- Clamps one field cable to the neutral or ground bar of a switchboard section: branch neutrals and grounds up to 125 A, and the supply's earth.
- Cables are copper or aluminium, up to 1/0 AWG, about 9.5 mm over the strands. They arrive square to the bar's length and parallel to its face.
- Datum: an M6 thread in the bar's face, on the bar's centreline. The neutral bar is aluminium, 50 mm wide; the ground bar is copper, 40 mm wide.
- The closest threads for these lugs are 36 mm apart along the bar.
- The installer tightens cables with a hex key, from in front of the bar's face.
- 13 in each section, so 13,000 a year; indoors, up to 40 °C.

At 13,000 a year, one extruded section does most of the work. I draw the lug's side view as an L, a 5 mm tang and a 16 x 24 mm barrel, and saw it off every 18 mm. Only three holes remain to be made in a jig.

The 10 mm bore takes 1/0 AWG and leaves 4 mm of wall at each side. Above it, 8 mm of metal gives the M8 set screw a thread as long as its diameter. The tang's 7 mm hole lies 10 mm from the barrel, which leaves 3 mm beside a 14 mm conical washer. Hole and bore share one centreline, so a straight pull on the cable doesn't turn the lug. At 36 mm pitch, 18 mm stays free between two lugs.

The material is 6061-T6, strong enough for the threads. It is tinned, because it meets both copper and aluminium.

The model, in OpenSCAD:

```openscad
// Branch lug.

$fn = 96;
eps = 0.01;

clear = 7;
tap_8 = 8;

// to 1/0 AWG
small_lug_w = 18;
small_lug_tang = [-8, 5];
small_lug_barrel = [10, 26];
small_lug_h = 24;
small_lug_bore = 10;
small_lug_bore_z = 11;
small_lug_corner = 1;

tail = small_lug_tang[0];
tang = small_lug_tang[1];
near = small_lug_barrel[0];
far = small_lug_barrel[1];

// Rounds the outer and inner corners of a profile.
module round_corners(r) {
    offset(r = r) offset(delta = -r)
        offset(r = -r) offset(delta = r)
            children();
}

module section() {
    round_corners(small_lug_corner)
        polygon([
            [tail, 0], [far, 0], [far, small_lug_h],
            [near, small_lug_h], [near, tang], [tail, tang]
        ]);
}

difference() {
    rotate([90, 0, 0])
        linear_extrude(height = small_lug_w, center = true)
            section();

    // Cable bore
    translate([near - 1, 0, small_lug_bore_z])
        rotate([0, 90, 0])
            cylinder(d = small_lug_bore, h = far - near + 2);

    // Clamping screw, down into the bore
    translate([(near + far) / 2, 0, small_lug_bore_z])
        cylinder(d = tap_8, h = small_lug_h - small_lug_bore_z + eps);

    // Mounting hole in the tang
    translate([0, 0, -eps])
        cylinder(d = clear, h = tang + 2 * eps);
}
```
